- Ties a drone's leg to the floor plate of its battery bay, so that the hub needn't hold the leg alone.
- Datum: the leg's axis, 5 mm below the floor's underside. The leg is a 20 mm carbon tube leaning 19.5°, with its foot outward.
- Floor: 2 mm thick. Its edge is 18.4 mm inboard of the datum, and it has two 2.7 mm holes 24.4 mm inboard, 4.5 mm either side of the centre line. M2.5 × 8 screws come down through them.
- A separate cap closes on the tube's outer side with two M2.5 × 8 screws, 15.5 mm either side of the axis and square to the leg. The joint keeps a 0.6 mm gap.
- Hard landing: the leg pulls outward with 377 N, square to its own axis.
- Outdoors, wiped down after spraying. 800 a year.

The pull acts outboard of the floor's edge and below it, so the saddle tries to tip about that edge. Its moment is about 4.1 N·m, and the two floor screws sit only 6 mm behind the edge, so each is pulled with about 340 N. They need strong threads in a small piece, hence 7075-T6, milled and anodised.

The body is 10 mm thick, which gives the floor screws their full 6 mm of thread. It lies flat under the floor, and only its bore and its joint face lean by 19.5°. The leg thus keeps its angle without a wedge or a second piece.

At the tube it is 38 mm wide, to take the cap's screws in blind threads 6 mm deep. Behind these ears it narrows to a neck of 17 mm, since only two screws 9 mm apart follow, and it ends 4 mm past them. The outer edges are rounded by 4 mm.

The part in CadQuery (millimetres):

```python
"""Strut saddle. It lies under the floor plate; the strut passes the origin, leaning by the splay."""

import math
import cadquery as cq


def sin(degrees):
    return math.sin(math.radians(degrees))


def cos(degrees):
    return math.cos(math.radians(degrees))


M25 = 2.5
M25_THREAD = 7
LEG_D = 20
FOOT_D = 42
PLATE = 2
HUB_Z = 662
PILLAR_H = 110
FLOOR_Z = HUB_Z - PILLAR_H - PLATE
TRACK = 670
SPLAY = 19.5
SKID_Z = FOOT_D / 2
CLAMP_H = 10
CLAMP_W = 38
CLAMP_GAP = 0.6
CLAMP_SCREW_Y = 15.5
CLAMP_EAR_R = 4
CLAMP_REACH = (FLOOR_Z - CLAMP_H / 2 - SKID_Z) / cos(SPLAY)  # along the strut, from the skid to its clamp
CLAMP_X = TRACK / 2 - CLAMP_REACH * sin(SPLAY)
SADDLE_EAR, SADDLE_NECK, SADDLE_TAPER, SADDLE_BACK, SADDLE_SCREW_X, SADDLE_SCREW_Y = 10, 17, 18, 121, 125, 4.5
BOTH = (1, -1)


def saddle_plan():
    side = [(CLAMP_H / 4, CLAMP_W / 2), (-SADDLE_EAR, CLAMP_W / 2), (-SADDLE_TAPER, SADDLE_NECK / 2), (SADDLE_BACK - CLAMP_X, SADDLE_NECK / 2)]
    return side + [(x, -y) for x, y in reversed(side)]


strut = cq.Plane(origin=(0, 0, 0), xDir=(cos(SPLAY), 0, sin(SPLAY)), normal=(-sin(SPLAY), 0, cos(SPLAY)))
joint = cq.Plane(origin=strut.xDir * (-CLAMP_GAP / 2), xDir=(0, 1, 0), normal=strut.xDir)

saddle = (
    cq.Workplane("XY")
    .polyline(saddle_plan())
    .close()
    .extrude(CLAMP_H / 2, both=True)
    .edges("|Z").edges(">>X[2]").fillet(2)  # ears
    .edges("|Z").edges(">>X[1]").fillet(6)  # neck
    .edges("|Z").edges("<X").fillet(3)  # back
)
saddle = saddle.intersect(cq.Workplane("XY").box(2 * CLAMP_W, CLAMP_W, CLAMP_H).edges("|X").fillet(CLAMP_EAR_R))
saddle = saddle.cut(cq.Workplane(joint).rect(2 * CLAMP_W, 2 * CLAMP_W).extrude(CLAMP_W))
saddle = saddle.cut(cq.Workplane(strut).circle(LEG_D / 2).extrude(CLAMP_W, both=True))
saddle = saddle.cut(
    cq.Workplane(joint)
    .pushPoints([(s * CLAMP_SCREW_Y, 0) for s in BOTH])
    .circle(M25 / 2)
    .extrude(-(M25_THREAD - 1))
)
saddle = saddle.cut(
    cq.Workplane("XY")
    .pushPoints([(SADDLE_SCREW_X - CLAMP_X, s * SADDLE_SCREW_Y) for s in BOTH])
    .circle(M25 / 2)
    .extrude(CLAMP_H, both=True)
)

result = saddle
```
